A bottle gripper presses three long rails down on the caps. At each end of the rails one bar ties them to an air cylinder and its two guide rods. Datum: the cylinder's axis at the bar; distances along the bar, mm.

- Cylinder rod: M5 thread at 0, above the bar.
- Guide rods: 16 mm, M8 threads at −50 and +50, above the bar.
- Rails: 45 wide, under the bar, centred at −102, +18 and +142. An M8 screw from above holds each by a nut in the rail's slot.
- Load: 295 N from the cylinder, carried by the rails at +18 and +142, and up to 200 N sideways from the bottles.
- Stroke 100 mm at 0.3 m/s. Damp hall.
- Two a gripper: 800 a year.

This is a flat strip with six holes in line, so it is laser-cut from 10 mm aluminium. Only the holes that set the rods and the cylinder are finished on the mill.

The worst bending comes from the outer rail. Half the cylinder's force, 147 N, acts 92 mm beyond the nearer guide rod. Across the 40 mm width less the 9 mm hole that gives about 26 MPa, which is low, and the bar stays stiff.

The rail at +18 spans −4.5 to +40.5, so it covers the whole 8.5 mm head of the cylinder's screw. That head is therefore sunk 5.5 mm into the underside, and the screw is tightened before the rail goes on. The guide rods' screws lie clear between the rails and keep their heads outside, which leaves the full 10 mm under them.

The ends run 24 mm past the outer rails' centres, just beyond their edges.

The part in CadQuery (millimetres):

```python
"""Cross bar. It runs along y, with the cylinder's axis at y = -60 and the underside on z = 0."""

import cadquery as cq

CLEAR = {3: 3.4, 4: 4.5, 5: 5.5, 6: 6.6, 8: 9, 10: 11, 12: 13.5, 16: 17.5, 20: 24, 24: 30}
LIFT_MIDDLE = -60
LIFT_GUIDE = 50
BAR_T = 10
BAR_W = 40
RAIL_YS = (-162, -42, 82)

LIFT_GUIDES = [(0, LIFT_MIDDLE - LIFT_GUIDE), (0, LIFT_MIDDLE + LIFT_GUIDE)]
y0, y1 = RAIL_YS[0] - 24, RAIL_YS[-1] + 24
thickness = BAR_T
holes = [(0, y) for y in RAIL_YS]

result = (
    cq.Workplane("XY")
    .moveTo(0, (y0 + y1) / 2)
    .rect(BAR_W, y1 - y0)
    .extrude(thickness)
    .edges("|Z")
    .fillet(4)
    .pushPoints(holes + LIFT_GUIDES)
    .circle(CLEAR[8] / 2)
    .cutThruAll()
    .pushPoints([(0, LIFT_MIDDLE)])
    .circle(CLEAR[5] / 2)
    .cutThruAll()
    .pushPoints([(0, LIFT_MIDDLE)])
    .circle(10 / 2)
    .cutBlind(5.5)
)
```
